A plastic mixing vessel sees 200 bar and needs help against bursting. Datum: the shoulder at the foot of its neck, z up, in mm.

- Neck: 18 outside, with an 11 bore that begins at z 6. A 0.8 inlet channel leads up to it through the solid foot.
- Coils and their holder surround it with a bore of 20.2. They turn a magnet inside the neck at 600 rpm, and their field must get through.
- A screwed cap takes over the neck from z 19.2 up, where its thread begins. Its skirt hangs down to z 16.2, with a bore of 20.2.
- An M3 set screw comes in from one side at z 2.8 and must reach the neck.
- Salt buffer may drip on it.
- One for each instrument, 1,200 a year.

There is 1.1 mm between neck and coils, which calls for a metal's strength, and a magnetic one would short out the field. Stainless 316 is practically non-magnetic and stands the salt. I turn it from bar as a plain ring: 18 mm bore, 20 mm outside, 19 mm long.

If the steel takes the whole load, each millimetre of length holds 20 MPa × 11 mm = 220 N on two walls of 1 mm. That is 110 MPa, about half the yield of annealed 316. The outside clears the coils by 0.1 mm all round.

It runs from the shoulder into the cap's skirt, which it also clears by 0.1 mm, and ends 0.2 mm under the thread, so it covers the neck as far as the cap allows. The set screw passes a 3.2 mm hole, drilled through one wall only. The hole ends at z 4.4, below the bore's floor at z 6. Only the inlet channel is under pressure there: 20 MPa × 0.8 mm = 16 N a millimetre, which the solid plastic holds by itself.

The model, in CadQuery:

```python
"""Mixer sleeve."""

import cadquery as cq

SLEEVE = (18, 20, 19)
MIXER_KEY = 2.8

bore, outer, length = SLEEVE

key_hole = cq.Workplane("YZ", origin=(0, 0, MIXER_KEY)).circle(3.2 / 2).extrude(outer / 2 + 1)

result = (
    cq.Workplane("XY")
    .circle(outer / 2)
    .circle(bore / 2)
    .extrude(length)
    .cut(key_hole)
)
```
